In the feeder of a table tennis launcher, a rotor carries one layer of 40 mm balls round a flat floor, under a fixed plastic roof. At each edge of the roof a wiper must hold back balls lying on top of that layer, yet give way at about 2 N to a ball that has dropped only half into its pocket. Heights are from the floor, distances along a line that passes 5 mm beside the rotor's axis. The roof is 2.5 mm thick and has a slot 3 mm wide from 34 to 58 mm; its top rises from 63 mm high at the slot's inner end to 68 mm at the outer. The rotor's drum has a radius of 23 mm and the well's wall one of 66.5 mm. It works dry, indoors at 0 to 40 °C, and 4,000 are needed a year.

The wiper has to be stiff enough to stop a loose ball and soft enough not to jam the rotor, so it is a plain rubber blade, 3 mm thick to fill the slot. Its lower edge hangs 41.5 mm above the floor, 1.5 mm over the balls that should pass. It runs from 29 to 64 mm, clear of both drum and wall.

With rubber of about 5 MPa, a blade 35 mm wide and about 22 mm deep bends by well over 10 mm at 2 N. That is an estimate to be tested.

It needs no screw. A neck 23.8 mm wide passes the slot, and a head with a 1.2 mm barb at each end snaps over the roof. The head tapers so that it can be pushed through from below. The shoulders follow the roof's slope with 0.1 mm to spare, which keeps the blade upright. Everything lies in one flat outline, so a steel-rule die cuts it from strip in one stroke.

The part in build123d (millimetres):

```python
"""Wiper. Sweeps a second layer of balls off the rotor, and gives way at 2 N to one that has dropped only half into its pocket.

It is drawn lying flat: x runs along the line beside the rotor's axis, y is the height, with the floor at 45, and z the thickness.
"""

import math
from build123d import *

def tan(angle):
    return math.tan(math.radians(angle))


BALL = 40
WALL = 2.5
DRAFT = 1
DECK = 110
FLOOR = 45
WELL_R = 66.5
FUNNEL_SLOPE = 12
FUNNEL_LOW = DECK + 5
WIPER_T, WIPER_BLADE, WIPER_NECK, WIPER_BARB, WIPER_HEAD, WIPER_IN = 3, (29, 64), (34, 58), 1.2, 4, 5  # rubber; blade and neck from and to which distance along the line; the line's distance behind the roof's edge
KEEL_LOW = FLOOR + BALL + 1
ADD = Mode.ADD


def outline(points, radius=0, inset=0):
    """A closed outline through the points, moved in by inset, with round corners."""
    if sum(a[0] * b[1] - a[1] * b[0] for a, b in zip(points, [*points[1:], points[0]])) < 0:
        points = points[::-1]
    with BuildSketch() as sketch:
        Polygon(*points, align=None)
        if inset:
            offset(amount=-inset, kind=Kind.INTERSECTION)
        if radius:
            fillet(sketch.vertices(), radius)
    return sketch.sketch


def rise(sketch, root, tip, draft=DRAFT, mode=ADD, at=Location()):
    """Extrudes a plan from the height root to the height tip, narrowing by the draft."""
    face = sketch.face()
    face = face if (face.normal_at().Z > 0) == (tip > root) else -face
    add(at * Pos(0, 0, root) * extrude(face, abs(tip - root), taper=draft, mode=Mode.PRIVATE), mode=mode)


def funnel_z(r):
    """Height of the roof's top at a distance from the rotor's axis."""
    return FUNNEL_LOW + (r - WELL_R) * tan(FUNNEL_SLOPE)


def wiper_outline():
    """Blade, neck and barbed head (distance along the line, height); the shoulders follow the roof's slope."""
    (inner, outer), (near, far), low = WIPER_BLADE, WIPER_NECK, KEEL_LOW + 0.5
    under, over = [lambda r, up=up: (r, funnel_z(math.hypot(r, WIPER_IN)) + up) for up in (-WALL - 0.1, 0.1)]
    barbs = [[over(edge), over(edge + side * WIPER_BARB), (edge - side, over(edge)[1] + WIPER_HEAD)] for edge, side in ((far - 0.1, 1), (near + 0.1, -1))]
    return [(inner, low), (outer, low), under(outer), under(far - 0.1), *barbs[0], *barbs[1][::-1], under(near + 0.1), under(inner)]


with BuildPart() as wiper:
    rise(outline(wiper_outline()), 0, WIPER_T, 0)

result = wiper.part
```
